This part holds the snap mechanism of an indoor switch on a steel pan 65 mm below the crank's axis: the crank's pivot (6 mm tail), a buffer's pin (8 mm tail) 15.7 mm toward the line end and 35.7 mm toward the pan, and the end of a compression spring 105 mm toward the load end. Its face toward the crank lies 95 mm from the box's middle; the spring's guide, 7.5 x 3 mm and centred 84.2 mm from the middle, slides through the seat and tilts 20° each way under 220 N, and an 8 mm pin on the crank, at 20 mm radius, crosses the frame and must be stopped 51° to each side of a line 172.6° round from the load end's direction through the door's. The pan, 1.5 mm thick, has 3.8 mm holes for ST4.8 tapping screws 22 mm toward the line end and 86 mm toward the load end, 112 mm from the middle, and a 28 mm opening for a lever centred at 46 mm; a hand pulling against welded contacts lifts the pivot with about 1,000 N, and 2,000 are needed yearly.

Spring and crank push each other apart, so I put both on one plate and the 220 N closes within it instead of loading the pan's screws. It is 3 mm DC01, laser cut and bent: a foot toward the side wall and a spring seat toward the middle.

The seat is 24 mm wide. The spring pushes 10.8 mm from the plate's face: 220 x 10.8 / 36 mm³ = 66 MPa. Its slot is 10.6 mm wide, as the guide tilted 20° through 3 mm of steel needs 9.1 mm.

A curved slot, 8.6 mm wide, lets the crank's pin through, and its ends stop the pin at 51° if the buffer gives too far.

The foot has a 44 mm gap over the lever's opening. With welded contacts the nearer screw's share is 1,000 x 86 / 108 = 800 N, 15.5 mm from the plate's middle, on a foot 58 mm long: 800 x 15.5 / 79 mm³ = 157 MPa across its hole. Mild steel may yield at that, so it is to be tested.

The screw itself carries more than its share, as the lifted foot levers on its edge, 8 mm beyond the screw: 800 x (15.5 + 8) / 8 = 2,350 N. An ST4.8 thread in the 1.5 mm pan holds about 0.85 x 4.8 x 1.5 x 270 MPa = 1,650 N, so it could tear out and let the handle reach OFF with the contacts still welded shut. I have therefore asked the pan's designer to open its two holes to 6.4 mm and press in M5 clinch nuts from below, for M5 x 10 screws; the frame's 5.5 mm holes suit them. To pull through, a nut's 8.7 mm head must shear the pan all round, which takes about 3.14 x 8.7 x 1.5 x 0.6 x 270 MPa = 6,600 N.

The part in OpenSCAD (millimetres):

```openscad
// Toggle frame.

$fn = 96;
eps = 0.01;

LEVER_T = 3;
CLEAR5 = 5.5;
PLAY = 0.3;
PAN_Y = 61;
AXIS_Y = 120;
HUB_X = -50;
ROTOR_X = -82;
CRANK = [-96, 126];
CRANK_Z = 86;
FRAME_Z = 95;
SEAT = 105;
DRIVEN_R = 20;
THROW = 45;
OVERRUN = 6;
PIN_D = 8;
ROTOR_STOP_R = 42;
ROTOR_STOP_ANGLE = 225;

function polar(r, angle, centre = [0, 0]) = centre + r * [cos(angle), sin(angle)];

// Points of an arc from a0 up to, but without, a1.
function arc(r, a0, a1, centre = [0, 0], n = 48) =
    [for (i = [0 : n - 1]) polar(r, a0 + (a1 - a0) * i / n, centre)];

DRIVEN_ANGLE = atan2(CRANK[1] - AXIS_Y, CRANK[0] - HUB_X);
ROTOR_STOP = polar(ROTOR_STOP_R, ROTOR_STOP_ANGLE, [ROTOR_X, AXIS_Y]);
FRAME_SCREWS = [for (x = [-118, -10]) [x, FRAME_Z + 17]];  // M5, into clinch nuts in the pan

foot = PAN_Y - CRANK[1] + LEVER_T / 2;
lever = HUB_X - CRANK[0];
reach = THROW + OVERRUN - PLAY / DRIVEN_R * 180 / PI;

module rect(u0, u1, v0, v1, r) {
    offset(r) offset(delta = -r)
        translate([u0, v0]) square([u1 - u0, v1 - v0]);
}

module arc_slot(w, r, a0, a1) {
    polygon(concat(
        arc(r + w / 2, a0, a1),
        arc(w / 2, a1, a1 + 180, polar(r, a1)),
        arc(r - w / 2, a1, a0),
        arc(w / 2, a0 + 180, a0 + 360, polar(r, a0))
    ));
}

// The section of sheet t thick, bent to r inside, with its outer corner at the
// origin and legs a along x and b along y.
module strip(t, r, a, b) {
    c = [t + r, t + r];
    polygon(concat(
        [[a, 0], [a, t]],
        arc(r, 270, 180, c),
        [[t, t + r], [t, b], [0, b]],
        arc(r + t, 180, 270, c),
        [[t + r, 0]]
    ));
}

module bent_sheet() {
    translate([-34, 0, 0]) rotate([90, 0, 90])
        linear_extrude(SEAT - 5 + 34)
            translate([foot - LEVER_T / 2, FRAME_Z])
                strip(LEVER_T, 2, 37 - foot + LEVER_T / 2, 25);

    // spring seat
    rotate([90, 0, 0])
        linear_extrude(24, center = true)
            translate([SEAT + LEVER_T, FRAME_Z + LEVER_T])
                rotate(180) strip(LEVER_T, 2, 10 + LEVER_T, 20 + LEVER_T);
}

module plan() {
    difference() {
        // the lower and right-hand corners lie clear of the sheet
        offset(8) offset(delta = -8)
            polygon([
                [-34, foot - 10], [SEAT + 15, foot - 10], [SEAT + 15, 12],
                [45, 12], [8, 37], [-34, 37]
            ]);
        rect(lever - 22, lever + 22, foot - 15, foot + 8, 3);  // way for the interlock lever
        circle(d = 6.1);
        translate(ROTOR_STOP - CRANK) circle(d = 8.1);
        arc_slot(PIN_D + 2 * PLAY, DRIVEN_R, DRIVEN_ANGLE - reach, DRIVEN_ANGLE + reach);  // its ends back up the buffer
    }
}

module frame() {
    difference() {
        intersection() {
            bent_sheet();
            linear_extrude(FRAME_Z + 30) plan();
        }
        for (s = FRAME_SCREWS)
            translate([s[0] - CRANK[0], foot, s[1]]) rotate([90, 0, 0])
                cylinder(d = CLEAR5, h = LEVER_T + 2 * eps, center = true);
        translate([SEAT - eps, -5.3, CRANK_Z - LEVER_T - 0.5])
            cube([LEVER_T + 2 * eps, 10.6, LEVER_T + 0.4]);
    }
}

frame();
```
